Connects an air piston to the fork that it drives in a clamp. Measure from the shoulder that seats on the fork. Ahead of it the fork offers an M12 × 1 thread, 14 mm deep. The piston seats 174.4 mm behind it, in a 10 mm bore 10.2 mm deep with an O-ring at the bottom, 1.2 mm high when pressed, and is held by an M6 screw along the axis, which reaches 16.4 mm into the rod. A bronze bush of 16 mm bore, with polyurethane seal and wiper, guides the rod; in the course of the 80 mm stroke it covers everything from 53.4 to 168.4 mm. A signal collar clamps on the rod with an M4 screw, centred anywhere from 4.5 to 42.5 mm. The force is 1,174 N at most. The fitter must be able to hold the rod with a spanner. 1,500 a year.

The force is small: the thread's 10.4 mm relief sees 14 MPa. What counts is the surface under the seals, so the rod is C45, ground to 15.9 mm and hard chromed up to size.

The front end has 10 mm of M12 × 1 and a 2 mm relief, so the shoulder pulls home on the fork and sets the length. The tail is a plain 9.95 mm spigot, 9 mm long, which leaves the O-ring its 1.2 mm. Being round, it lets the piston turn until the M6 screw is tight. A cone 2 mm long leads from the piston's shoulder, 13.9 mm across, to the full diameter, so the seals slide on without being cut.

The spanner flats, 13 mm across and 8 mm long, end 52.5 mm behind the shoulder, about 1 mm before the bush's reach. They start at 44.5 mm, just past the collar's screw in its rearmost setting.

The model, in OpenSCAD:

```openscad
// Piston rod. The threaded tip is at Z = 0, and the shoulder that seats on the fork at Z = 12; a long cone at the tail leads the seals on.

$fn = 96;
eps = 0.01;

OFFSET = 36;  // rod axis from the shaft
CRANK = 30;  // crank radius
OVER_CENTRE = 0.4;  // roller pin past dead centre when locked, held to 0.1 either way
OPENING = 120;  // degrees; the damper in the base sets any angle between them
LEAST_OPENING = 45;
PIN_U = -CRANK - OVER_CENTRE;

function stroke(a) =
    round(100 * (sqrt(pow(OFFSET, 2) - pow(OFFSET - CRANK * sin(a), 2)) - CRANK * cos(a) - PIN_U)) / 100;

STROKE = stroke(OPENING);
LEAST_STROKE = stroke(LEAST_OPENING);
LEAD = 0.5;  // lead-in chamfers of seats and pins
RING_EDGE = 0.3;  // and of rings
BASE = 150;  // face that carries the cylinder
ROD_END_L = 32;
ROD_THREAD = [12, 1];
ROD_GRIP = 12;
COLLAR_T = 8;
M4 = [4, 0.7];
M6 = [6, 1];
COVER_T = 20;
SPIGOT_H = 4;
PISTON_GAP = 2;
ROD_D = 15.9;
ROD_LEAD = 2;
ROD_TAIL_D = 9.95;
ROD_TAIL_L = 9;
ROD_TAIL_THREAD = 19;
ROD_RELIEF = [10.4, 2];  // diameter, width
ROD_FLATS = 13;
ROD_FLATS_L = 8;
ROD_FLATS_Z = ROD_GRIP + LEAD + STROKE - LEAST_STROKE + (COLLAR_T + M4[0] + ROD_FLATS_L) / 2;  // behind the collar's screw at any setting
TUBE_U = BASE + COVER_T;
PISTON_U = TUBE_U + SPIGOT_H + PISTON_GAP;
ROD_U = PIN_U + ROD_END_L - ROD_GRIP;
ROD_L = PISTON_U - ROD_U;  // tip to the piston's shoulder

// A hole down from the origin.
module bore(d, depth) {
    translate([0, 0, -depth]) cylinder(d = d, h = depth + eps);
}

// A blind thread, drilled some pitches deeper.
module tapped(thread, depth, run_out = 3) {
    d = thread[0];
    pitch = thread[1];
    bore(d, depth);
    bore(d - pitch, depth + run_out * pitch);
}

// A solid of revolution about Z from [diameter, z] corners.
module turned(profile) {
    rotate_extrude() polygon([for (p = profile) [p[0] / 2, p[1]]]);
}

nose = ROD_THREAD[0];
fine = ROD_THREAD[1];
neck = ROD_RELIEF[0];
neck_w = ROD_RELIEF[1];
end = ROD_L + ROD_TAIL_L;

difference() {
    turned([
        [0, 0],
        [nose - 2 * fine, 0],
        [nose, fine],
        [nose, ROD_GRIP - neck_w],
        [neck, ROD_GRIP - neck_w],
        [neck, ROD_GRIP],
        [ROD_D - 2 * LEAD, ROD_GRIP],
        [ROD_D, ROD_GRIP + LEAD],
        [ROD_D, ROD_L - ROD_LEAD],
        [ROD_D - ROD_LEAD, ROD_L],
        [ROD_TAIL_D, ROD_L],
        [ROD_TAIL_D, end - RING_EDGE],
        [ROD_TAIL_D - 2 * RING_EDGE, end],
        [0, end]
    ]);
    for (side = [-1, 1])
        translate([0, side * (ROD_FLATS + ROD_D) / 2, ROD_FLATS_Z])
            cube([ROD_D, ROD_D, ROD_FLATS_L], center = true);
    translate([0, 0, end]) tapped(M6, ROD_TAIL_THREAD);
}
```
